- Hangs a vacuum gripper below a robot's tool flange, with room between them for valve, ejectors and hoses.
- Datum: the flange's face, looking down along its axis.
- Flange, ISO 9409-1-160-6-M10: 200 mm across, recess 100 mm H7 and 8 mm deep, six M10 threads on a 160 mm circle, and a 10 mm dowel on that circle, midway between two threads, standing out 12 mm.
- Gripper plate: 12 mm thick, top face 128 mm below the flange, with a 62 mm H7 hole on the axis. On an 82 mm circle it has six 11 mm holes, in line with the flange's threads, and a 10.1 mm dowel hole, in line with the flange's dowel. It must always go back at the same angle.
- A valve's face with cable plugs stands 97 mm from the axis; leave 40 mm for them.
- Load: 25 kg of gripper and carton; allow 1 kN sideways, 150 mm below the plate.
- Dusty hall. Make 200 a year.

Two spigots on one axis are easiest to keep true when they are turned together, so this is a single piece of 6061-T6. One, 100 mm across and 6 mm long, enters the flange's recess; the other, 62 mm, enters the plate.

The top is a disc 188 mm across and 16 mm thick, with six holes for M10 and one for the dowel. Below it the body shrinks to 104 mm. That leaves 45 mm in front of the valve, and space for a key on the flange screws.

The lower screws set the body's size, not strength. Six M10 threads on an 82 mm circle need metal on both sides, and a 50 mm bore leaves a 27 mm wall round them. Bending is only 1,000 x 274 / 104,500 = 2.6 MPa. A reamed 10 mm hole in the lower face takes a dowel that fixes the plate's angle.

The model, in CadQuery:

```python
"""Tool spacer."""

import math
import cadquery as cq

SLIP = 0.08  # off a spigot's diameter
PITCH = 1.5
CLEARANCE = 11
DRILL_POINT = 140
FLANGE_CIRCLE = 160
FLANGE_RECESS = 100
SPACER_D, SPACER_LENGTH, SPACER_CIRCLE, SPACER_PILOT = 104, 128, 82, 62


def polar(r, angle):
    return r * math.cos(math.radians(angle)), r * math.sin(math.radians(angle))


def drill(d, depth):
    """A drilled hole down from the origin, with its pointed end."""
    r = d / 2
    tip = depth + r / math.tan(math.radians(DRILL_POINT / 2))
    profile = cq.Workplane("XZ").polyline([(0, 0), (r, 0), (r, -depth), (0, -tip)]).close()
    return profile.revolve(360, (0, 0), (0, 1)).val()


FLANGE_DOWEL, SPACER_DOWEL = polar(FLANGE_CIRCLE / 2, 30), polar(SPACER_CIRCLE / 2, 30)
flange_r = (FLANGE_RECESS - SLIP) / 2
pilot_r = (SPACER_PILOT - SLIP) / 2
TOOL_SPACER = [
    (25, -6),
    (flange_r - 1, -6),
    (flange_r, -5),
    (flange_r, 0),
    (94, 0),
    (94, 14),
    (92, 16),
    (SPACER_D / 2, 16),
    (SPACER_D / 2, SPACER_LENGTH - 1),
    (SPACER_D / 2 - 1, SPACER_LENGTH),
    (pilot_r, SPACER_LENGTH),
    (pilot_r, SPACER_LENGTH + 5),
    (pilot_r - 1, SPACER_LENGTH + 6),
    (25, SPACER_LENGTH + 6),
]

part = cq.Workplane("XZ").polyline(TOOL_SPACER).close().revolve(360, (0, 0), (0, 1))

# screw holes
part = part.cut(
    cq.Workplane("XY").polarArray(FLANGE_CIRCLE / 2, 0, 360, 6).circle(CLEARANCE / 2).extrude(17)
)

# dowel
underside = cq.Plane(origin=(*FLANGE_DOWEL, 0), xDir=(1, 0, 0), normal=(0, 0, -1))
part = part.cut(cq.Workplane(underside).eachpoint(lambda loc: drill(10.1, 12.5).moved(loc), True))

# plate screws
top = cq.Workplane("XY", origin=(0, 0, SPACER_LENGTH))
plate_screws = top.polarArray(SPACER_CIRCLE / 2, 0, 360, 6)
part = part.cut(plate_screws.eachpoint(lambda loc: drill(10 - PITCH, 22 + 2 * PITCH).moved(loc), True))
part = part.cut(plate_screws.circle(10 / 2).extrude(-22))

# plate dowel
plate_dowel = top.pushPoints([SPACER_DOWEL])
part = part.cut(plate_dowel.eachpoint(lambda loc: drill(10 - 0.3, 12).moved(loc), True))
part = part.cut(plate_dowel.circle(10 / 2).extrude(-12))

result = part
```
